- Joins a winch drum's shaft to its gearmotor, in line.
- Both shafts are 6 mm with a flat 0.5 mm deep. Measured from the drum shaft's end towards the motor, the motor's shaft starts at 1.5 mm. The flats are 7 mm long on the drum's side and 10 mm on the motor's.
- The drum slides over the joint afterwards. Its round pocket is 14.1 mm across and covers everything from −8 to 3.5 mm.
- Screw heads on the motor's flange begin at 11.8 mm.
- The drum's shaft has a bearing only at its far end. The coupling holds up the near end, against a side pull from the line of up to about 110 N in a jerk.
- Torque: 0.6 N m lifting, 0.9 N m docking, 2.6 N m if the load jerks against the brake.
- The motor must come off without pulling the drum's shaft.
- 25 a year.

There is little room, and the coupling has to hold the drum's shaft up and in line with the motor's, so it is a rigid sleeve: 6061, turned to 14 mm, 17 mm long, with a reamed 6 mm bore. It takes in 7.5 mm of the drum's shaft and 8 mm of the motor's. The side pull puts less than 20 MPa on the bore.

Each shaft gets one spring pin, 2 mm thick and 12 mm long, right through sleeve and shaft, 4 mm from either end of the sleeve. The pins stay 1 mm below the surface, so the drum can slide over them. The motor's pin lies 2 mm outside the drum's face, where it can be driven out.

A set screw on each flat would be simpler, but its tip is too small. An M3 set screw's flat point is 2 mm across, so it bears at most 1 mm off centre: 0.9 N m puts about 900 N on it, and 2.6 N m about 2,600 N. Even spread over the whole point, 900 N is about 290 MPa and 2,600 N is 830 MPa, and the drum's shaft, of 303 stainless, yields at about 240 MPa. Its flat would dent, the joint would work loose, and the brake could lose its hold on the load.

On a pin, 0.9 N m puts about 150 N and 2.6 N m about 430 N on each of its two shear faces, which bear about 1,400 N each. The higher case has to be tested before release.

The shafts' designers are asked for a 2 mm hole square through each flat, 3.5 mm from the end of the drum's shaft and 4 mm from the end of the motor's. Each is drilled through the sleeve's own hole, before the shaft goes into the winch, so that the holes line up.

The model, in FreeCAD:

```python
"""Coupling. z = 0 is its end on the drum's side, 7.5 mm before the end of the drum's shaft; z runs towards the motor."""

import FreeCAD as App
import Part
from FreeCAD import Vector

WINCH_SHAFT_D = 6
COUPLING = (14, 17)

COUPLING_PINS, SPRING_PIN_D = (4, COUPLING[1] - 4), 2  # spring pins 2 x 12, through sleeve and shaft

coupling = Part.makeCylinder(COUPLING[0] / 2, COUPLING[1])
rims = [e for e in coupling.Edges if isinstance(e.Curve, Part.Circle)]
coupling = coupling.makeChamfer(0.4, rims)
coupling = coupling.cut(Part.makeCylinder(WINCH_SHAFT_D / 2, COUPLING[1]))
for z in COUPLING_PINS:
    pin = Part.makeCylinder(SPRING_PIN_D / 2, 2 * COUPLING[0], Vector(-COUPLING[0], 0, z), Vector(1, 0, 0))
    coupling = coupling.cut(pin)

result = coupling
Part.show(result)
```
